- Job: ties the two front posts of a 550 kg instrument cabinet together near the top, and gives doors, console and front column something to screw to.
- Datum: x from the cabinet's middle, y back from the door faces, z up from the floor.
- Posts: 50.8 mm square steel tube with 4.76 mm wall, centred at x ±370, y 50; the frame is welded and then coated.
- Doors: one M6 screw each at x ±291, z 875; its sleeve bears on a face at y 24.6.
- Console: stands on a face at z 913, with M5 screws from above at x −15 and 225, y 50.
- Column: its top rib bears from below at z 862.2, with M5 screws at x 15 and 195, y 50.
- Load: a few kilograms of console and column, and racking when the cabinet rolls over door sills.
- Indoors, dusty. 300 a year.

The three bearing faces ask for a straight member 50.8 mm high whose front lies at y 24.6. That is the posts' own square tube, so I use it: S235, 50.8 mm square, 4.76 mm wall. Its front then lies flush with the posts and the weld runs round the end. Along top and underside it is a fillet on the post's flat face. In front and behind, the post's corner, rounded to 6 mm, falls away from the rail's wall and leaves a groove up to 6 mm wide, which the weld fills.

The posts stand 740 mm apart on centres, so the rail is sawn square to 740 − 50.8 = 689.2 mm. No end needs coping.

The wall is thick enough to thread. An M6 screw of 1 mm pitch finds more than four turns in 4.76 mm, so doors, console and column need no weld nuts. The holes pierce one wall only: two for M6 in front, 12.6 mm below the tube's middle, two for M5 on top and two for M5 underneath. The rail is drilled before welding, while it is easy to clamp, and coated with the frame. After coating, a tap is run through all six threads, or the screws would bind in them.

CAD program (OpenSCAD, mm):

```openscad
// Front rail, about its own middle: z runs along the cabinet's x, x points to the back and y up.
// So LEFT is the rail's front, BACK its top and FRONT its underside.

$fn = 96;
eps = 0.01;

// Rotations that point z out of a face
LEFT = [0, -90, 0];
FRONT = [90, 0, 0];
BACK = [-90, 0, 0];

TUBE = 50.8;
TUBE_WALL = 4.76;
TUBE_CORNER = 6;
POST_X = 370;
RAIL_LENGTH = 2 * POST_X - TUBE;
FRONT_RAIL_TOP = 913;
LOCK_Z = 875;
LOCK_X = 291;
PORT_X = 105;
RIB_SCREWS = [-90, 90];
CONSOLE_SCREWS = [-120, 120];

module rounded_square(size, radius) {
    offset(r = radius)
        square(size - 2 * radius, center = true);
}

// Holes into the face that looks along way
module drill(spots, way, d, depth) {
    for (p = spots)
        translate(p)
            rotate(way)
                translate([0, 0, -depth - eps])
                    cylinder(d = d, h = depth + 2 * eps);
}

// Square tube along z, about its middle
module box_tube(length) {
    linear_extrude(height = length, center = true)
        difference() {
            rounded_square(TUBE, TUBE_CORNER);
            rounded_square(TUBE - 2 * TUBE_WALL, TUBE_CORNER - TUBE_WALL);
        }
}

module rail() {
    difference() {
        box_tube(RAIL_LENGTH);
        drill([for (z = [-LOCK_X, LOCK_X]) [-TUBE / 2, LOCK_Z - FRONT_RAIL_TOP + TUBE / 2, z]], LEFT, 6, TUBE_WALL);
        drill([for (x = CONSOLE_SCREWS) [0, TUBE / 2, PORT_X + x]], BACK, 5, TUBE_WALL);
        drill([for (x = RIB_SCREWS) [0, -TUBE / 2, PORT_X + x]], FRONT, 5, TUBE_WALL);
    }
}

rail();
```
